- Rotor shaft and output of a servo motor, 4,000 rpm. 8,000 a year.
- Datum: the motor's mounting face; "ahead" is towards the load.
- Load: hub on 24 j6, ending 50 ahead; key 8 × 7 × 30 flush with the end; M8 centre thread.
- Front bearing: 25 × 17, from 11 to 28 behind. It fixes the shaft lengthwise.
- Rotor rings: bore 28, from 39 to 123.2 behind, pushed on from the rear; the middle 76.2 mm carries the torque, and balance must not suffer.
- Rear bearing: 17 × 12, from 125 to 137 behind.
- Encoder: taper 1:10, 9.25 mm at the shaft's end, 142 behind; M4 × 40 screw reaching 18 mm in.
- Worst loads: 800 N radial 25 ahead, 180 N axial either way, 20.3 Nm.

Bending peaks at the front bearing: 800 N × 44.5 mm on 25 mm gives 23 MPa. C45 bears that easily, so the seats set the diameters, not strength. It is turned from bar, milled, and ground between its front centre and a plug in its rear taper so that all seats run true.

A 32 mm collar between 28 and 39 mm stops the front bearing on one side and the rotor rings on the other. Behind it the diameters only fall, 28, 22, 17, so everything slides on from the rear. Undercuts 0.2 mm deep let the grinding wheel reach the shoulders.

The front journal is 25.01 mm: a rearward push relies on this press fit. The ring seat is 28.03 mm for a shrink fit.

Two 5 mm keyways, 56 mm long, lie opposite each other, so they balance. The output keyway is 40 mm long. The step to the bearing seat stands 2 mm ahead of the datum, which leaves a hub 48 mm.

CAD program (CadQuery, mm):

```python
"""Shaft."""

import cadquery as cq

FRONT_BORE = 25
FRONT_W = 17
FRONT_AT = 11
REAR_BORE = 17
REAR_AT = 125
STACK_AT, STACK_L = 43, 76.2
STACK_MIDDLE_AT, STACK_END_AT = STACK_AT + STACK_L / 2, STACK_AT + STACK_L
SHAFT_D, SHAFT_L, SHAFT_CHAMFER = 24, 50, 0.5  # IEC 60072, 24 j6, ending 50 from the mounting face
SHOULDER_H = 2  # the step to the bearing seat stands this far ahead of the mounting face
END_THREAD, END_THREAD_L, END_CORE, END_DRILL_L, END_CONE_D = 8, 19, 6.8, 25, 9.5  # M8 centre: thread, core and depths to DIN 332, the cone smaller than its 12.2
KEY_W = 8
KEY_H = 7
KEYWAY_DEPTH = 4
KEYWAY_L = 40
ROTOR_KEY_W, ROTOR_KEY_L, ROTOR_KEYWAY_DEPTH = 5, 56, 3  # DIN 6885 A, two, opposite each other for balance
COLLAR_D, SLEEVE_SEAT_D, REAR_COLLAR_D, SHAFT_END_AT = 32, 28, 22, 142
BEARING_FIT = 0.01
SLEEVE_FIT = 0.03
KEY_FIT = 0.03
KEYWAY_W = KEY_W - KEY_FIT
ROTOR_KEYWAY_W = ROTOR_KEY_W - KEY_FIT
UNDERCUT_W, UNDERCUT_DEPTH = 1.5, 0.2  # at the shoulders of the ground seats
TAPER_D, TAPER_L, TAPER = 9.25, 10, 1 / 10  # encoder seat
CENTRE_THREAD, CENTRE_THREAD_L, CENTRE_CORE, CENTRE_DRILL_L = 4, 20, 3.3, 24
BALANCE_T = 4


def revolved(points):
    """A closed outline of (r, z) points, revolved about z."""
    return cq.Workplane("XZ").polyline(points).close().revolve(360, (0, 0, 0), (0, 1, 0))


def drilled(diameter, depth, face=0, way=-1):
    """The (r, z) outline of a blind hole with its drill point."""
    return [(0, face), (diameter / 2, face), (diameter / 2, face + way * depth), (0, face + way * (depth + 0.18 * diameter))]


def shaft_steps():
    """Each step of the shaft from its free end: diameter, front z, rear z."""
    diameters = (SHAFT_D, FRONT_BORE + BEARING_FIT, COLLAR_D, SLEEVE_SEAT_D + SLEEVE_FIT, REAR_COLLAR_D, REAR_BORE + BEARING_FIT)
    ends = (SHAFT_L, SHOULDER_H, -FRONT_AT - FRONT_W, BALANCE_T - STACK_AT, -STACK_END_AT - BALANCE_T, -REAR_AT, -SHAFT_END_AT)
    return list(zip(diameters, ends, ends[1:]))


def shaft_outline():
    """(r, z) along the shaft; each step has a lead-in on the side from which it is fitted."""
    points, c = [], SHAFT_CHAMFER
    for k, (d, front, rear) in enumerate(shaft_steps()):
        if k in (0, 2):
            points.append((d / 2 - c, front))
        points.append((d / 2, front - c if k <= 2 else front))
        points += [(d / 2, rear + c), (d / 2 - c, rear)] if k >= 2 else [(d / 2, rear)]
    return points


OUTPUT_KEYWAY = (KEYWAY_W, SHAFT_D / 2 - KEYWAY_DEPTH, SHAFT_L + KEY_W, SHAFT_L - KEYWAY_L)
ROTOR_KEYWAY = (ROTOR_KEYWAY_W, SLEEVE_SEAT_D / 2 - ROTOR_KEYWAY_DEPTH, ROTOR_KEY_L / 2 - STACK_MIDDLE_AT, -ROTOR_KEY_L / 2 - STACK_MIDDLE_AT)


def ring(outside, bore, height, z):
    return cq.Workplane("XY", origin=(0, 0, z)).circle(outside / 2).circle(bore / 2).extrude(height)


end = -SHAFT_END_AT
shaft = revolved([(0, SHAFT_L), *shaft_outline(), (0, end)])
for diameter, z in ((FRONT_BORE + BEARING_FIT, -FRONT_AT - FRONT_W), (SLEEVE_SEAT_D + SLEEVE_FIT, BALANCE_T - STACK_AT - UNDERCUT_W),
                    (REAR_BORE + BEARING_FIT, -REAR_AT - UNDERCUT_W)):
    shaft = shaft.cut(ring(diameter + 1, diameter - 2 * UNDERCUT_DEPTH, UNDERCUT_W, z))

# tapped centre in the free end
shaft = (
    shaft.cut(revolved(drilled(END_CORE, END_DRILL_L, SHAFT_L)))
    .faces(">Z").workplane(origin=(0, 0, SHAFT_L))
    .cskHole(END_THREAD, END_CONE_D, 60, depth=END_THREAD_L)
)

# encoder taper and its draw thread
shaft = shaft.cut(revolved(drilled(CENTRE_CORE, CENTRE_DRILL_L, end, 1)))
shaft = shaft.cut(revolved([(0, end), (TAPER_D / 2, end), ((TAPER_D - TAPER * TAPER_L) / 2, end + TAPER_L), (CENTRE_THREAD / 2, end + TAPER_L),
                            (CENTRE_THREAD / 2, end + CENTRE_THREAD_L), (0, end + CENTRE_THREAD_L)]))

for side, (width, floor, front, rear) in ((1, OUTPUT_KEYWAY), (1, ROTOR_KEYWAY), (-1, ROTOR_KEYWAY)):
    keyway = (
        cq.Workplane("XZ", origin=(0, side * floor, (front + rear) / 2))
        .slot2D(front - rear, width, 90)
        .extrude(-side * KEY_H)
    )
    shaft = shaft.cut(keyway)

result = shaft
```
